- Carries the winch of a back-worn lifting suit, and ties two upright rails together. The wearer's back pad is on its front.
- Datum: mid-width, level with the lowest rail screws; first number to the wearer's left, second up.
- Rails, M5: 84 each side, at 0, 139 and 167.
- Winch, M4 from the front: (54.25, 155), (54.25, 75), (-37, 155), (-37, 131), (-18, 92.7), (-18, 56.7).
- Sheath bracket, M4: (-22.5, 185), (9.5, 185); its foot is 50 wide. Cover posts, M4: 50 each side, at 27.
- Spring comb behind, held by M3 screws from the rear: (-18.5, 134), (5.5, 134).
- Back pad, M4 screws from the front: (0, 161), (0, 50), 68 each side at 16. Shoulder straps, the same: 66 each side at 178.
- Another plate ends at -24.
- Load: a wire pulls the winch up with up to 560 N, and its sheath pushes the bracket down as hard. Both act 35 mm behind the plate's rear face. Rail screws pass on up to 1,200 N a side, fore and aft.
- Light; outdoors. 100 a year.

Everything here meets one flat plane, so a laser-cut plate is enough, with no folds. It measures 182 x 213 mm and ends 4 mm above its lower neighbour.

The wire's pull and the sheath's thrust close through the short stretch between winch and bracket, so I keep that stretch solid. Both act 36.5 mm behind the middle of the sheet, so they also bend it there, with 560 N x 36.5 mm = 20.4 N m. At a yield of 240 MPa, the 50 mm under the bracket's foot alone take 50 x 3² / 4 x 240 = 27 N m before they fold, and the sheet beside them helps. So 3 mm holds the peak pull, with modest margin. The thickness is 3 mm in 6061-T6. That also gives the comb's M3 screws six turns of thread, so they need no nuts under the back pad.

Screws that come from the front and have nothing behind them get clinch nuts, in six 5.4 mm holes. The winch, bracket and posts have their own threads, so their ten holes are plain 4.5 mm.

Openings between the screw groups take out about 68 g. Their corners have a 6 mm radius, save one that points into its opening, so that no sharp notch starts a crack. Tumbling breaks the edges.

The model, in build123d:

```python
"""Winch plate."""

import math
from collections import namedtuple
from functools import cache
from build123d import *

RIGHT, LEFT = -1, 1
SIDES = (RIGHT, LEFT)
CUT = Mode.SUBTRACT
CLEAR = {3: 3.4, 4: 4.5, 5: 5.5}
CLAMP_Z = (265, 658)
CLAMP_PITCH = 28
BOLT_Y = 84  # the line of the frame's screws
RAIL_NUT_Z = (335, 375, 460, 505)  # for the cross member's head, the controller plate and the winch plate
PLATE_W = 182
WINCH_PLATE_T, WINCH_PLATE_Z = 3, (485, 698)
Gear = namedtuple("Gear", "module teeth shift z0 z1")
PINION, FIRST_WHEEL = Gear(0.8, 17, 0, 7, 15), Gear(0.8, 72, 0, 7.5, 14.5)
FIRST_PINION, SECOND_WHEEL = Gear(1, 17, 0, 14.5, 24), Gear(1, 68, 0, 15.5, 23.5)
SECOND_PINION, SECTOR = Gear(1.5, 14, 0.3, 23.5, 33.4), Gear(1.5, 60, -0.3, 24.1, 32.6)
MESHES = ((PINION, FIRST_WHEEL), (FIRST_PINION, SECOND_WHEEL), (SECOND_PINION, SECTOR))
CENTRES = [a.module * (a.teeth + b.teeth) / 2 for a, b in MESHES]
WINCH_AT = (-26, 42, 648)
WINCH_LINES = (105, 50)  # directions from the output to the first shaft, and on to the motor
WINCH_FIRST = (CENTRES[1] * math.cos(math.radians(WINCH_LINES[0])), CENTRES[1] * math.sin(math.radians(WINCH_LINES[0])))
WINCH_MOTOR = (WINCH_FIRST[0] + CENTRES[0] * math.cos(math.radians(WINCH_LINES[1])), WINCH_FIRST[1] + CENTRES[0] * math.sin(math.radians(WINCH_LINES[1])))
WINCH_SPLIT = 24.5
WINCH_FEET = (-12, 68)
DRUM_W = 12.5
DRUM_Z = [-73.5 + k * DRUM_W for k in range(4)]
CRADLE_END = -84
CRADLE_FOOT = (10, 40, 12)
DRUM_SPAN = (DRUM_Z[0], DRUM_Z[-1] + DRUM_W)
LEAF_SCREW = (9, 12)
MOTOR_FEET = [(WINCH_MOTOR[1] + y, -60) for y in (18, -18)]
WIRE_Y = [WINCH_AT[1] + z + DRUM_W / 2 for z in DRUM_Z]
ANCHOR_SCREW_Z = 690
COVER_SCREWS = [(410, 30, 58.5, 1.8), (532, 50, 72, 2.15)]  # height, from the middle, depth of the seat, and the sheet there
PAD_SCREWS = [(0, 666), (0, 555), (68, 521), (-68, 521)]
HANGER_AT = (66, 683)


def outline(corners):
    """A face from corners (x, y) or (x, y, radius)."""
    points, runs = [Vector(*c[:2]) for c in corners], []
    for k, p in enumerate(points):
        r = corners[k][2] if len(corners[k]) > 2 else 0
        a, b = (points[k - 1] - p).normalized(), (points[(k + 1) % len(points)] - p).normalized()
        half = math.radians(a.get_angle(b)) / 2
        runs.append([p + a * r / math.tan(half), p + (a + b).normalized() * (r / math.sin(half) - r), p + b * r / math.tan(half)] if r else [p])
    edges = []
    for run, after in zip(runs, runs[1:] + runs[:1]):
        edges += [Edge.make_three_point_arc(*run)] if len(run) > 1 else []
        edges += [Edge.make_line(run[-1], after[0])] if (run[-1] - after[0]).length > 1e-6 else []
    face = Face(Wire(edges))
    return face if face.normal_at().Z > 0 else -face


def patch(x0, x1, y0, y1, r=0):
    return outline([(x0, y0, r), (x1, y0, r), (x1, y1, r), (x0, y1, r)])


def slab(face, z0, z1, mode=Mode.ADD, on=Plane.XY):
    """Extrudes a sketch from z0 to z1 over the plane."""
    extrude(on.location * Pos(0, 0, min(z0, z1)) * face, abs(z1 - z0), dir=on.z_dir, mode=mode)


def spun(profile, at=((0, 0),), mode=Mode.ADD, on=Plane.XY):
    """Revolves a profile of (radius, height) at each place."""
    solid = Solid.revolve(Plane.XZ.location * outline(profile), 360, Axis.Z)
    add([on.location * Pos(*p) * solid for p in at], mode=mode)


def hole(d, mouth, end, at=((0, 0),), on=Plane.XY, lead=0):
    """A round hole from its mouth to its end, with a lead-in or countersink of 45 degrees."""
    start = [(d / 2 + lead, mouth), (d / 2, mouth + math.copysign(lead, end - mouth))] if lead else [(d / 2, mouth)]
    spun([(0, mouth), *start, (d / 2, end), (0, end)], at, CUT, on)


CLAMP_BOLT_Z = [z + way * CLAMP_PITCH / 2 for z in CLAMP_Z for way in (-1, 1)]


def on_plate(y, z):
    """Where a point of the winch, given by its Y and Z, lies on its plate."""
    return (WINCH_AT[1] + z, WINCH_AT[2] - y)


WINCH_BOLTS = [*(on_plate(y, WINCH_SPLIT / 2) for y in WINCH_FEET), *(on_plate(way * CRADLE_FOOT[2], CRADLE_END + CRADLE_FOOT[0] / 2) for way in (-1, 1)),
               *(on_plate(*p) for p in MOTOR_FEET)]
LEAF_Z = sum(DRUM_SPAN) / 2
LEAF_BOLTS = [on_plate(LEAF_SCREW[0], LEAF_Z + way * LEAF_SCREW[1]) for way in (-1, 1)]
ANCHOR_Y = sum(WIRE_Y) / 4
ANCHOR_BOLTS = [(ANCHOR_Y + y, ANCHOR_SCREW_Z) for y in (-16, 16)]
POST_AT = [(s * COVER_SCREWS[1][1], COVER_SCREWS[1][0]) for s in SIDES]
HANGER_BOLTS = [(s * HANGER_AT[0], HANGER_AT[1]) for s in SIDES]
UPPER_BOLTS = [(s * BOLT_Y, z) for s in SIDES for z in CLAMP_BOLT_Z[2:]]
WINCH_PLATE_BOLTS = [(s * BOLT_Y, RAIL_NUT_Z[3]) for s in SIDES]


@cache
def make_winch_plate():
    """X to the wearer's left, Y up, Z forward from the rails. The brief's datum lies at Y = 505."""
    with BuildPart() as part:
        slab(patch(-PLATE_W / 2, PLATE_W / 2, *WINCH_PLATE_Z, 4), 0, WINCH_PLATE_T)
        for window in ((-72, -46, 550, 655), (22, 42, 607, 655), (-24, 42, 607, 624), (12, 42, 548, 600), (48, 72, 596, 644), (-38, 38, 522, 540)):
            slab(patch(*window, 6), 0, WINCH_PLATE_T, CUT)
        hole(3, 0, WINCH_PLATE_T, LEAF_BOLTS)
        hole(CLEAR[5], 0, WINCH_PLATE_T, UPPER_BOLTS + WINCH_PLATE_BOLTS)
        hole(CLEAR[4], 0, WINCH_PLATE_T, WINCH_BOLTS + ANCHOR_BOLTS + POST_AT)
        hole(5.4, 0, WINCH_PLATE_T, PAD_SCREWS + HANGER_BOLTS)
    return part.part


result = make_winch_plate()
```
